- Where the starter rope leaves the cover it bends by about 30°. This part protects rope and sheet there, and also holds the handle's seat.
- Datum: the cover's outer face at the outlet.
- Cover: 0.8 mm steel, powder coated, with a 7.4 mm hole.
- Seat: plastic floor 2 mm thick with a 9.4 mm hole; above it a recess 11.4 mm across and 1.8 mm deep. The handle's stem comes down to the top of that recess. The plastic must not be squeezed.
- Rope: braided nylon, 4 mm, pulled with up to 250 N. It presses on the bend with 2 × 250 × sin 15° = 130 N.
- 10,000 pulls outdoors, with dust on the rope.
- Quantity: 200,000 a year.

Rope running over a sheet edge would fray, so it gets a steel eyelet with a 5.5 mm bore and mouths rounded to 1.2 mm at both ends.

C10C is ductile enough to be headed hollow and then rolled over in place. Zinc plating protects it outdoors. It is not hardened, so wear by a dusty rope has to be tested.

The 7 mm shank passes the cover's hole. Its tail, with a wall of 0.75 mm, is rolled out to 9.8 mm inside and clinches the sheet against a 9.2 mm shoulder. That shoulder takes the rolling force, so that the plastic is only trapped. It is 2.2 mm high, 0.2 mm more than the seat's floor is thick. With a shoulder of just 2 mm, a floor moulded 0.1 mm over size would be squeezed by 0.1 mm, and by more as the shoulder beds into the powder coat. The 0.2 mm covers such a floor and 0.1 mm of bedding, about the whole thickness of a powder coat. A floor that is true to size has up to 0.2 mm of play under the head.

The head is 11 mm across and 1.3 mm thick. It stays 0.3 mm below the top of the seat's recess, out of the handle's way.

CAD program (CadQuery, mm):

```python
"""Rope guide. A shouldered eyelet: its tail is rolled over inside the cover and clinches the sheet against the shoulder; its head only traps the seat."""

import cadquery as cq

SHEET = 0.8
SEAT_FLOOR = 2
GUIDE_D = 7
GUIDE_BORE = 5.5
GUIDE_MOUTH_R = 1.2
GUIDE_HEAD_D, GUIDE_HEAD_T, GUIDE_SHOULDER_D, GUIDE_ROLL_D, GUIDE_ROLL_T = 11, 1.3, 9.2, 9.8, 0.8
GUIDE_SHOULDER_H = SEAT_FLOOR + 0.2  # keeps the head from squeezing the seat's floor
rolled = True

bore, shank, shoulder, head, roll = GUIDE_BORE / 2, GUIDE_D / 2, GUIDE_SHOULDER_D / 2, GUIDE_HEAD_D / 2, GUIDE_ROLL_D / 2
top, end = GUIDE_SHOULDER_H + GUIDE_HEAD_T, -SHEET - GUIDE_ROLL_T
if rolled:
    tail = [(shank, -SHEET), (roll, -SHEET), (roll, end), (bore, end)]
else:
    end -= GUIDE_ROLL_T * (roll ** 2 - shank ** 2) / (shank ** 2 - bore ** 2) - 0.5
    tail = [(shank, end), (bore, end)]

guide = (
    cq.Workplane("XZ")
    .polyline([(bore, top), (head, top), (head, GUIDE_SHOULDER_H), (shoulder, GUIDE_SHOULDER_H), (shoulder, 0), (shank, 0), *tail])
    .close()
    .revolve(360, (0, 0, 0), (0, 1, 0))
    .faces(">Z").edges().fillet(GUIDE_MOUTH_R)
)
if rolled:
    guide = guide.faces("<Z").edges(cq.selectors.RadiusNthSelector(0)).fillet(GUIDE_MOUTH_R)
    guide = guide.faces("<Z").edges(cq.selectors.RadiusNthSelector(-1)).fillet(GUIDE_ROLL_T / 2)

result = guide
```
